Positions count backward from a small motor's front face. The shaft carries a brass pinion (bore 2.25 mm) from -4.3 to -1.7 mm, a spacer (2.25) from 3.0 to 4.4, a 14 mm lamination stack (2.3) from 7.5 to 21.5 between two plastic insulators (2.2), and a commutator hub (2.25) from 24.3 to 35.1, and runs in oil-filled bronze bearings of 2.3 mm bore at -1.4 to 2.6 and 35.5 to 39.0. The stack comes on from the front and must pass the front bearing's seat without marking it; the rear end must stand out of the end cap, which ends at 40.2, so that the shaft can be propped while the pinion is pressed on. Torque is 0.007 N m at 6,830 rpm and 0.040 N m in a stall, and 500,000 shafts are made a year.

One diameter nearly serves everything. At 2.27 mm the shaft has 0.03 mm of play in the bearings, and is a press fit in pinion, spacer and hub. Stall torque twists it to only about 17 MPa, so wear and straightness decide, not strength.

It is cut from stainless 420 wire, knurled, hardened and ground. Hardening protects the journals, and the steel doesn't rust in an open motor.

The stack slips freely over the ground part and is pressed onto a 14 mm knurl of 2.36 mm, 0.06 mm over its bore. A 0.5 mm cone in front of the knurl leads it on. The hub comes from the rear and never crosses the knurl.

The shaft is 46.5 mm long. It ends flush with the pinion, and at the rear stands 2 mm out of the cap. Both ends have 0.25 mm chamfers.

The model, in FreeCAD:

```python
"""Rotor shaft. The stack slips over the journal and is pressed up a lead-in onto a straight knurl, which carries the torque.
The rear end is z = 0, 42.2 mm behind the motor's front face, and z runs forward to the pinion."""

import FreeCAD as App
import Part
from FreeCAD import Vector

SHEET = 0.8
LEAD_IN = 0.25
MOTOR_PINION_LEVEL = (0.9, 3.5)
CAN_L = 35.5
CAP_H = 2.5
REAR_BOSS_H = 2.2
SHAFT_STUB = 2
ROTOR_SHAFT_D = 2.27
KNURL_D = 2.36
KNURL_LEAD = 0.5
MAGNET_L = 20
MAGNET_DEPTH = 4.5
LAMINATION_T = 0.5
LAMINATIONS = 28
MOTOR_L = CAN_L + CAP_H
STACK_L = LAMINATIONS * LAMINATION_T
STACK_DEPTH = MAGNET_DEPTH + (MAGNET_L - STACK_L) / 2
ROTOR_TIP = SHEET + MOTOR_PINION_LEVEL[1]
ROTOR_L = ROTOR_TIP + MOTOR_L + REAR_BOSS_H + SHAFT_STUB
KNURL_FROM = ROTOR_L - ROTOR_TIP - STACK_DEPTH - STACK_L

shaft = Part.makeCylinder(ROTOR_SHAFT_D / 2, ROTOR_L)
shaft = shaft.makeChamfer(LEAD_IN, [e for e in shaft.Edges if isinstance(e.Curve, Part.Circle)])
knurl = Part.makeCylinder(KNURL_D / 2, STACK_L, Vector(0, 0, KNURL_FROM))
knurl_lead = Part.makeCone(KNURL_D / 2, ROTOR_SHAFT_D / 2, KNURL_LEAD, Vector(0, 0, KNURL_FROM + STACK_L))
shaft = shaft.fuse(knurl).removeSplitter()
shaft = shaft.fuse(knurl_lead).removeSplitter()

result = shaft
Part.show(result)
```
